Between a replaceable servo motor and a planetary gearbox we need a coupling piece that stays in the gearbox when the motor is taken off. It turns at 3000 rpm and carries up to 5.2 N m.

Distances run rearward from the front face of its bearing, a 20 × 42 × 12 ball bearing whose inner ring must be held both ways.

- Pinion: an 8.03 mm shank, 10 mm long, enters from the front; its teeth end at −3 mm. A rotating plate lies ahead of −4.5 mm.
- Motor: a 14 h6 shaft comes from the rear without its key, its tip at 8.5 mm. The motor's face is at 38.5 mm.
- Clamp collar: 16 mm bore, from 19.5 to 30.5 mm. A 2 mm pin at its middle reaches 0.7 mm inward of the bore and must keep the loose collar in place.

Surroundings are dry and warm. Quantity: 3,000 a year.

The hub must grip a shaft without a key and let go of it again, so its rear end is a thin sleeve that the collar squeezes. The sleeve is 15.97 mm outside and 14 mm inside, a wall of about 1 mm. Two opposite slits, 1 mm wide and 16 mm long, let it close. They run on into the thicker neck, so the whole length under the collar can move.

I turn it from 42CrMo4, which suits both the springing sleeve and the press fit of the pinion. The front bore is 8 mm and 10.5 mm deep, and opens into the 14 mm bore, which leaves 1 mm before the motor's tip.

The bearing sits on 20.01 mm between a 25 mm shoulder and a circlip groove. The 18 mm neck stops the collar at its front. A 2.3 mm hole on one slit takes the collar's pin with play, so the pin locates the collar without stopping the sleeve from closing.

The part in FreeCAD (millimetres):

```python
"""Input hub, about its own z axis, which points to the rear.

z = 0 is the hub's front end, 3 mm ahead of the bearing's front face. Names that end in _X are stations
measured rearward from the motor's face.
"""

import FreeCAD as App
import Part
from FreeCAD import Vector

EDGE, LEAD_IN = 0.3, 0.5  # broken edges, and the extra depth of the pinion's bore
SLIP = 0.03  # comes off a spigot or shaft that is put in by hand
SEAT = 0.01
BEARINGS = {"6000": (10, 26, 8), "6004": (20, 42, 12), "6202": (15, 35, 11), "6203": (17, 40, 12), "61808": (40, 52, 7)}  # ISO 15, sealed, all with C3 clearance
SHAFT_RINGS = {15: (14.3, 1, 1.1, 19.4), 17: (16.2, 1, 1.1, 21), 20: (19, 1.2, 1.3, 24.2)}  # DIN 471: groove, thickness, groove's width, outside


def steps(start, *rows):
    """A stepped shaft or bore from (diameter, end) rows: (diameter, from, to) for each step."""
    return [(d, z0, z1) for (d, z1), z0 in zip(rows, [start] + [z for _, z in rows])]


SHAFT_D = 14
HUB_X = -41.5
SUN_SHANK_D = 8
SUN_SHANK_L = 10
IN_D, _, IN_W = BEARINGS["6004"]
HUB_NOSE, HUB_SHOULDER_D, HUB_NECK_D, SLEEVE_D, HUB_L, HUB_SLIT_W, HUB_SLIT_L = 3, 25, 18, 16, 34, 1, 16
COLLAR_X = -19
COLLAR_W = 11
HUB_PIN_HOLE_D = 2.3
HUB_OUTSIDE = steps(0, (IN_D + SEAT, HUB_NOSE + IN_W), (HUB_SHOULDER_D, HUB_NOSE + IN_W + 2), (HUB_NECK_D, COLLAR_X - HUB_X), (SLEEVE_D - SLIP, HUB_L))
HUB_BORE = steps(0, (SUN_SHANK_D, SUN_SHANK_L + LEAD_IN), (SHAFT_D, HUB_L))
ACCESS_X = COLLAR_X + COLLAR_W / 2


def contour(rows, edge=EDGE, inside=False):
    """The (diameter, z) corners of a stepped shaft or bore, its outer corners broken."""
    way, corners = (-1 if inside else 1), []
    for k, (d, z0, z1) in enumerate(rows):
        for z, along, next_to in ((z0, 1, k - 1), (z1, -1, k + 1)):
            rise = way * (d - rows[next_to][0]) / 2 if 0 <= next_to < len(rows) else 4 * edge
            size = max(min(edge, round(rise - 0.3, 1)), 0)
            corners += [(d - way * 2 * size, z), (d, z + along * size)][::along] if size else [(d, z)]
    return corners


def half_section(corners):
    """What lies between a contour and the axis."""
    points = [Vector(0, 0, corners[0][1])]
    points += [Vector(d / 2, 0, z) for d, z in corners]
    points += [Vector(0, 0, corners[-1][1]), points[0]]
    return Part.Face(Part.makePolygon(points))


def shaft(rows, edge=EDGE):
    return half_section(contour(rows, edge)).revolve(Vector(0, 0, 0), Vector(0, 0, 1), 360)


def bore(rows, edge=EDGE):
    return half_section(contour(rows, edge, inside=True)).revolve(Vector(0, 0, 0), Vector(0, 0, 1), 360)


def ring(inner, outer, z0, z1):
    base = Vector(0, 0, z0)
    return Part.makeCylinder(outer / 2, z1 - z0, base).cut(Part.makeCylinder(inner / 2, z1 - z0, base))


groove_d, _, groove_w, _ = SHAFT_RINGS[IN_D]
hub = shaft(HUB_OUTSIDE)
hub = hub.cut(bore(HUB_BORE))
hub = hub.cut(ring(groove_d, HUB_SHOULDER_D, HUB_NOSE - groove_w, HUB_NOSE))
slit = Part.makeBox(HUB_SLIT_W, HUB_SHOULDER_D, HUB_SLIT_L, Vector(-HUB_SLIT_W / 2, -HUB_SHOULDER_D / 2, HUB_L - HUB_SLIT_L))
hub = hub.cut(slit)
pin_hole = Part.makeCylinder(HUB_PIN_HOLE_D / 2, SLEEVE_D, Vector(0, 0, ACCESS_X - HUB_X), Vector(0, 1, 0))
hub = hub.cut(pin_hole)

result = hub.removeSplitter()
Part.show(result)
```
